A small robot's wheel is driven through a toothed ring on its rim. Design that ring. Heights count from the ring's inner face.

- Driven by a brass pinion: 8 teeth, module 0.5, 20°, shifted by 0.25 modules, 12.125 mm from the wheel's axis. Reduction 5:1.
- The pinion's teeth cover heights 0 to 2.5 mm.
- The printed rim offers a spigot 15.9 mm across at heights 1.5 to 2.5 mm, with a shoulder above it.
- Three pegs, 2.6 mm across, stand on the rim at a radius of 7 mm. Their ends are spread afterwards into heads 3.4 mm across and 0.5 mm high, which must not stand out of the inner face: a fixed wall is 0.3 mm away.
- Peak torque at the wheel 13.5 mN m, at up to 3,100 rpm, both ways.
- No lubricant, so that none reaches the tyre.

Quantity: 20 a year.

Running dry against brass points to acetal. The ratio gives 40 teeth and a tip diameter of 21 mm. The peak tooth force is 13.5 mN m / 10 mm = 1.35 N. Over a 2.5 mm width, with a form factor of 0.39, that is about 3 MPa, which is low for acetal.

The 15.8 mm bore grips the spigot by 0.1 mm and centres the ring. Grip alone shouldn't carry reversing torque, so three round keyways, 2.7 mm across, take the pegs. They cut 0.45 mm into the bore. Recesses of 3.5 × 0.5 mm sink the pegs' heads flush with the inner face.

Between bore and tooth roots the ring is 1.5 mm thick, and 0.6 mm at the recesses. Those are only 0.5 mm deep, so most of the width keeps at least 1.0 mm.

Bore and rim are turned in one chucking, the keyways milled, and the teeth hobbed on the bore.

The model, in build123d:

```python
"""Wheel gear."""

import math
from build123d import *

ON = (Align.CENTER, Align.CENTER, Align.MIN)
MODULE, PRESSURE_ANGLE, BACKLASH = 0.5, 20, 0.06
WHEEL_TEETH = 40
GEAR_W = 2.5
SPIGOT_D = 15.8
PEG_D, PEG_R, SPOKES = 2.6, 7, 3
STAKE_D, STAKE_H, PEG_PLAY = 3.4, 0.5, 0.1  # the pegs' heads, sunk in the gear


def polar(radius, angle):
    return radius * math.cos(math.radians(angle)), radius * math.sin(math.radians(angle))


def tip_diameter(teeth, shift=0):
    return MODULE * (teeth + 2 + 2 * shift)


def gear_outline(teeth, shift=0):
    """Involute teeth, the first on +x."""
    alpha = math.radians(PRESSURE_ANGLE)
    pitch = MODULE * teeth / 2
    base, tip, root = pitch * math.cos(alpha), tip_diameter(teeth, shift) / 2, pitch - MODULE * (1.25 - shift)
    half = (MODULE * (math.pi / 2 + 2 * shift * math.tan(alpha)) - BACKLASH) / (2 * pitch) + math.tan(alpha) - alpha
    start = max(base, root)
    radii = [start + (tip - start) * k for k in (0, 0.15, 0.4, 0.7, 1)]
    flank = [(r, math.degrees(half - math.tan(math.acos(base / r)) + math.acos(base / r))) for r in radii]
    with BuildSketch(mode=Mode.PRIVATE) as outline:
        with BuildLine():
            for k in range(teeth):
                at, step, foot = 360 * k / teeth, 360 / teeth, flank[0][1]
                for way in (-1, 1):
                    Spline([polar(r, at + way * a) for r, a in flank])
                    if root < start:
                        Line(polar(root, at + way * foot), polar(start, at + way * foot))
                ThreePointArc(polar(tip, at - flank[-1][1]), polar(tip, at), polar(tip, at + flank[-1][1]))
                ThreePointArc(polar(root, at + foot), polar(root, at + step / 2), polar(root, at + step - foot))
        make_face()
    return outline.sketch


with BuildPart() as gear:
    extrude(gear_outline(WHEEL_TEETH), GEAR_W)
    Hole(SPIGOT_D / 2)
    with PolarLocations(PEG_R, SPOKES):
        Hole((PEG_D + PEG_PLAY) / 2)
        Cylinder((STAKE_D + PEG_PLAY) / 2, STAKE_H, align=ON, mode=Mode.SUBTRACT)

result = gear.part
```
